Two of these brace a tilting post, one on each side, and set its lean. Take the post's pivot as the datum.
- One end turns on an M6 bolt 127 mm behind the pivot, at the same height.
- The other end meets the post on an M6 bolt 82 mm above the pivot when the post is upright.
- Moving that bolt along the part must give upright and at least two more settings, reaching 25 degrees back or beyond.
- In a hard stop each bar carries 1.14 kN along its length, either way.
- Both bars take the same bolts, so a pair must match. Play counts: the post's top is 735 mm above the pivot and may move no more than 10 mm each way.
- Outdoor dirt and constant shaking.
- 2,000 a year.

The load runs along the bar, so a flat strip does the job: 5052 aluminium, 25.4 mm wide and 4 mm thick. At a hole 76 mm² remain, stressed to about 15 MPa. The bolt presses on the hole's edge with 1,140 / (6 × 4) ≈ 48 MPa, low enough to keep the hole round under shaking.

The upright setting fixes the longest hole distance: √(127² + 82²) = 151.2 mm. Four more holes follow at 20 mm pitch towards the rear bolt. They lean the post back 16, 30, 44 and 59 degrees, and leave 13.7 mm of metal between holes.

The outline is laser-cut with round ends, so no corner sticks out as the bar swings. The holes are drilled afterwards in a jig, at 6.3 mm, so that any two bars match and a full 6 mm shank has only about 0.14 mm of play once the bar is powder coated.

CAD program (CadQuery, mm):

```python
"""Swing bar. Along x from the rear bolt."""

from math import hypot
import cadquery as cq

INCH = 25.4
SHEET = 4  # the bar's thickness
BAR_W = INCH  # the bar's width
BOLT_HOLE = 6.3  # drilled; 0.14 of play on a bolt's plain shank once coated
POST_D = 2 * INCH
PIVOT_Z = 46
LOCK_Z = 128
BASE_L = 7 * INCH
BASE_FRONT = -POST_D / 2
REAR_Y = BASE_L + 2 * BASE_FRONT  # the rear bolt, level with the pivot
LINK_L = hypot(REAR_Y, LOCK_Z - PIVOT_Z)
LINK_PITCH, LINK_HOLES = 20, 5
LINK_XS = [0, *(LINK_L - k * LINK_PITCH for k in range(LINK_HOLES))]

bar = (
    cq.Workplane("XY")
    .center(LINK_L / 2, 0)
    .slot2D(LINK_L + BAR_W, BAR_W)
    .extrude(SHEET)
)
holes = (
    cq.Workplane("XY")
    .pushPoints([(x, 0) for x in LINK_XS])
    .circle(BOLT_HOLE / 2)
    .extrude(SHEET)
)

result = bar.cut(holes)
```
